Nitrogen enters a wafer pod through four ports in its floor. Under each port, a nozzle in the seat's plate joins a hose fitting to a soft rubber bellows. Heights are from the plate's top face.

- Plate: 2 mm stainless steel with an 18.2 mm hole, accessible from both sides.
- Pod floor when seated: height 9 mm. Only the bellows may touch it.
- Bellows: 12 mm high when free, to be squeezed by 3.5 mm. Its neck is 13 mm in diameter, with a bead at the foot 15 mm across and 1.8 mm high. It is changed yearly by hand, without tools or glue, and must seal at its foot.
- Hose fitting below: G1/8 male thread, 6 mm long, sealing with an O-ring on a flat face. That face may lie at most 24 mm below the plate's top.
- Flow: 10 L/min of clean, dry nitrogen.
- The material must not shed, outgas or hold a static charge.
- 1,200 a year.

The bellows sets the heights. It is 12 mm tall and must end 3.5 mm above the pod's floor level of 9, so its foot sits at 0.5 mm. The flange around it is 5 mm high and stays 4 mm below the pod.

A 13 mm pocket takes the neck, and a groove 15.6 mm across at its floor takes the bead. The groove is 1.5 mm high, so it squeezes the 1.8 mm bead by 0.3 and seals there. The bellows buttons in past a chamfered mouth and pulls out by hand.

Below the 32 mm flange, an M18 x 1 shank, 12 mm long, passes through the plate and takes a thin nut. Its end face seals the hose fitting, with a G1/8 thread tapped 9 mm deep. Two 3 mm holes in the flange let a pin spanner hold the nozzle while the nut is tightened.

The 4 mm bore carries 10 L/min at 13 m/s, which costs about 1 mbar per velocity head. I turn the part from antistatic PEEK: clean, resistant to alcohol and strong enough for the threads.

CAD program (build123d, mm):

```python
"""Fixed nozzle."""

from build123d import *

DATUM = 9
NOZZLE_D, NOZZLE_H = 32, 5
SPANNER_HOLE, SPANNER_PITCH = 3, 24  # in the flange, for a pin spanner
SHANK_D, SHANK_L = 18, 12  # M18 x 1
GASKET_T = 12
GASKET_SQUEEZE = 3.5
GASKET_NECK = 13
GASKET_GROOVE = (15.6, 1.5)
GASKET_Z = DATUM + GASKET_SQUEEZE - GASKET_T
BORE = 4
G18 = 9.73
G18_PITCH = 0.907
HOSE_PORT = (G18, G18_PITCH, 9, 8.8, 10.5)
DOWN = (0, 0, -1)
ON, UNDER = (Align.CENTER, Align.CENTER, Align.MIN), (Align.CENTER, Align.CENTER, Align.MAX)
SIDES = (-1, 1)
SPANNER_HOLES = [(s * SPANNER_PITCH / 2, 0) for s in SIDES]


def along(at, way, x=None):
    """A place whose z axis points this way."""
    return Location(Plane(origin=at, x_dir=x, z_dir=way))


def outline(points, plane=Plane.XY):
    with BuildSketch(plane) as sketch:
        with BuildLine():
            Polyline(*points, close=True)
        make_face()
    return sketch.sketch


def half_section(*points):
    """Radius and height of a turned piece."""
    return outline(points, Plane.XZ)


def nozzle_body(d, h, shank_d, shank_l):
    """A flange with holes for a pin spanner, on a threaded shank."""
    r, shank = d / 2, shank_d / 2
    with BuildPart() as body:
        revolve(half_section((0, -shank_l), (shank - 0.7, -shank_l), (shank, 0.7 - shank_l), (shank, 0), (r, 0), (r, h - 1), (r - 1, h), (0, h)), Axis.Z)
        with Locations(*SPANNER_HOLES):
            Hole(SPANNER_HOLE / 2)
    return body.part


def tapped_port(port, *places):
    thread, _, length, core, depth = port
    with BuildPart() as room, Locations(*places):
        Cylinder(thread / 2, length, align=UNDER)
        Cylinder(core / 2, depth, align=UNDER)
    return room.part


with BuildPart() as nozzle:
    add(nozzle_body(NOZZLE_D, NOZZLE_H, SHANK_D, SHANK_L))
    with Locations((0, 0, NOZZLE_H)):
        CounterBoreHole(BORE / 2, GASKET_NECK / 2, NOZZLE_H - GASKET_Z)
        Cone(GASKET_NECK / 2, GASKET_NECK / 2 + 1, 1, align=UNDER, mode=Mode.SUBTRACT)
    with Locations((0, 0, GASKET_Z)):
        Cylinder(GASKET_GROOVE[0] / 2, GASKET_GROOVE[1], align=ON, mode=Mode.SUBTRACT)
    add(tapped_port(HOSE_PORT, along((0, 0, -SHANK_L), DOWN)), mode=Mode.SUBTRACT)

result = nozzle.part
```
